This part keeps a sliding jaw captive in a tool changer's head and halts it when fully open. Datum: the head's centre; the jaw slides along −X.
- Stop pin in the jaw: 4 mm, its centre at X −33.5 open and −28.6 locked; it must stop at the first and run free past the second; its end, which has a 0.5 mm lead, lies 0.3 mm below the flange
- The jaw has 0.15 mm of side play in its own guide, which alone should keep it straight
- Seat: pocket 22 mm wide and 2.3 mm deep, starting at X −13.5 with 5 mm corner radii; further out the plate spans the open jaw notch
- Screws: two M3 countersunk, ISO 14581, at (−18.5, ±6)
- The robot flange lies flat over the pocket, so nothing may stand out
- The head ends at X −40.5
- 2,700 N outward at the open stop
- 800 pieces a year

A flat plate with a slot does both jobs. I laser-cut it from 2 mm wear steel, countersink it in a jig, tumble it and black it. In the 2.3 mm pocket it lies 0.3 mm below the flange.

The slot is 4.8 mm wide. That gives the pin 0.4 mm on each side, more than the jaw's 0.15 mm, so the notch does the guiding. Its outer end meets the pin exactly at the open position, and its inner end leaves 1 mm beyond the locked one.

The pin's 0.5 mm lead lies within the plate's thickness, so at the stop the pin bears on 1.5 mm and presses with 2,700 / (4 x 1.5) = 450 MPa. The 2.5 mm of metal outside the slot sees about 270 MPa in shear. Both suit steel of 450 HB; mild sheet would yield. The outline is 21.6 mm wide with 4.8 mm inner corners, 0.2 mm clear of the pocket, and ends at X −38.

CAD program (OpenSCAD, mm):

```openscad
// Keeper plate.

$fn = 96;

NOTCH_W = 22;  // end notches, which guide the jaws
RIDGE = 25.6;  // from the head's centre to the root of the jaw's vee when locked
SPINDLE_L = 82;
JAW_T = 10.5;
JAW_OPEN = SPINDLE_L / 2 - JAW_T;
KEEPER_T = 2;
KEEPER_PLAY = 0.2;
KEEPER_POCKET_X = 13.5;
KEEPER_POCKET_R = 5;
KEEPER_END = 38;
KEEPER_CORNER = 1;
KEEPER_SINK_D = 6;
KEEPER_HOLE_D = 3.4;
KEEPER_SLOT_W = 4.8;  // the walls of the notch, not the pin, keep the jaw from turning
KEEPER_OVERRUN = 0.6;  // the jaw locks before its pin reaches the slot's inner end
STOP_PIN_D = 4;  // spring pin ISO 8752, in a drilled hole
STOP_PIN_X = 3;  // from the root of the vee
KEEPER_SCREWS = [for (side = [1, -1]) [-KEEPER_POCKET_X - KEEPER_POCKET_R, side * (NOTCH_W / 2 - KEEPER_POCKET_R)]];
KEEPER_SLOT_X = [-JAW_OPEN - STOP_PIN_X + (KEEPER_SLOT_W - STOP_PIN_D) / 2, -RIDGE - STOP_PIN_X + KEEPER_OVERRUN];

eps = 0.01;

// In the head's x and y, with its outer face on z = 0
inner = KEEPER_POCKET_X + KEEPER_PLAY;

module outline() {
    half_w = NOTCH_W / 2 - KEEPER_PLAY;
    r = KEEPER_POCKET_R - KEEPER_PLAY;

    difference() {
        hull() {
            for (side = [1, -1])
                translate([-inner - r, side * (half_w - r)])
                    circle(r);
            polygon([
                [-KEEPER_END, half_w - KEEPER_CORNER],
                [-KEEPER_END, -half_w + KEEPER_CORNER],
                [-KEEPER_END + KEEPER_CORNER, -half_w],
                [-KEEPER_END + KEEPER_CORNER, half_w]
            ]);
        }
        hull()
            for (x = KEEPER_SLOT_X)
                translate([x, 0])
                    circle(d = KEEPER_SLOT_W);
    }
}

// Screw hole with a 90 degree countersink that opens on z = 0
module screw_hole() {
    translate([0, 0, -eps]) {
        cylinder(h = 2 * KEEPER_T, d = KEEPER_HOLE_D);
        cylinder(h = KEEPER_SINK_D / 2 + eps, r1 = KEEPER_SINK_D / 2 + eps, r2 = 0);
    }
}

difference() {
    linear_extrude(KEEPER_T)
        outline();
    for (p = KEEPER_SCREWS)
        translate(p)
            screw_hole();
}
```
